- Two track rollers of a mower rock together about a pivot. This piece rocks with them, limits the swing to 15° each way, and carries the track's guide below.
- Datum: the pivot's axis.
- It is welded to the pivot's boss, 36 mm in diameter.
- A fixed pin of 16 mm diameter stands 40 mm above the datum.
- The guide's arm is a plate 50 mm wide and 10 mm thick. It butts on the inner face, from 32 to 42 mm below the datum.
- The rollers, 140 mm in diameter, stand 100 mm ahead and behind, and leave 30 mm each side at pivot height.
- Loads: 3.8 kN on one roller presses the pin with 9.5 kN at the end of the swing. Across a bank, the guide pushes sideways with 2.4 kN, 56 mm below the datum.
- 600 a year, running in mud.

Both jobs lie in one plane, so a single laser-cut plate can hold the stop above the pivot and the guide's arm below it.

The stop is a curved slot of 40 mm radius, 16.5 mm wide, whose ends meet the pin at 15° each way. With 10 mm of thickness the pin bears with 9.5 kN / (16 × 10) = 59 MPa. Nearly 9 mm of plate remains above the slot.

The side push bends the tail about the boss's lower edge, 38 mm above the load: 92 N m. The plate is 53 mm wide there, which gives 104 MPa, so S355 has a good reserve.

The outline is 50 mm wide at the bottom, to match the arm, and 60 mm at its widest, round the slot. At pivot height it is 55 mm, which fits between the rollers. The tail ends 3 mm below the arm, as a ledge for the weld. The boss's hole has 0.3 mm of play for welding in a jig.

CAD program (build123d, mm):

```python
"""Bogie stop."""

import math
from functools import cache
from build123d import *

def sin(degrees):
    return math.sin(math.radians(degrees))


def cos(degrees):
    return math.cos(math.radians(degrees))


CARCASS = 14
LUG_H = 12
TREAD = CARCASS + LUG_H
BOGIE_SWING = 15
ROLLER_R = 70
BOGIE_Z = ROLLER_R + TREAD
ARM_T = 10
BOSS_D = 36
STOP_R = 40
STOP_D = 16
KEEL_Z = (32, 64)
KEEL_FOOT = 25


def runs(points, radii, closed=False):
    """The straights (start, end) and arcs (start, middle, end) of a line through points whose corners are rounded, or chamfered where the radius is negative."""
    points, corners = [Vector(p) for p in points], []
    for k, (p, r) in enumerate(zip(points, radii)):
        if not r or not closed and k in (0, len(points) - 1):
            corners.append((p,))
            continue
        back, on = (points[k - 1] - p).normalized(), (points[(k + 1) % len(points)] - p).normalized()
        half = back.get_angle(on) / 2
        reach = -r if r < 0 else r * cos(half) / sin(half)
        middle = [p + (back + on).normalized() * (r / sin(half) - r)] if r > 0 else []
        corners.append((p + back * reach, *middle, p + on * reach))
    found = []
    for here, then in zip(corners, corners[1:] + corners[:1] if closed else corners[1:]):
        found += [here] * (len(here) > 1) + [(here[-1], then[0])] * ((then[0] - here[-1]).length > 1e-6)
    return found


def line(points, radii, closed=False):
    return Wire([Edge.make_line(*run) if len(run) == 2 else Edge.make_three_point_arc(*run) for run in runs(points, radii, closed)])


def outline(corners):
    """A flat face from its corners (x, y) or (x, y, radius)."""
    if sum(a[0] * b[1] - a[1] * b[0] for a, b in zip(corners, corners[1:] + corners[:1])) < 0:
        corners = corners[::-1]
    return Face(line([c[:2] for c in corners], [c[2] if len(c) > 2 else 0 for c in corners], closed=True))


def side(y):
    """The side view at y: its coordinates are x and z, and what is built on it grows toward -y."""
    return Plane.XZ.offset(-y)


@cache
def make_bogie_stop():
    low = KEEL_Z[1] - ARM_T - 3 - BOGIE_Z
    with BuildPart() as stop:  # its slot ends the bogie's swing, and its tail carries the keel
        with BuildSketch(side(0)):
            add(outline([(-KEEL_FOOT, low, 2), (KEEL_FOOT, low, 2), (31, STOP_R + 17, 14), (-31, STOP_R + 17, 14)]))
            Circle(BOSS_D / 2 + 0.15, mode=Mode.SUBTRACT)
            SlotArc(Edge.make_circle(STOP_R, start_angle=90 - BOGIE_SWING, end_angle=90 + BOGIE_SWING), STOP_D + 0.5, mode=Mode.SUBTRACT)
        extrude(amount=ARM_T)
    return stop.part


result = make_bogie_stop()
```
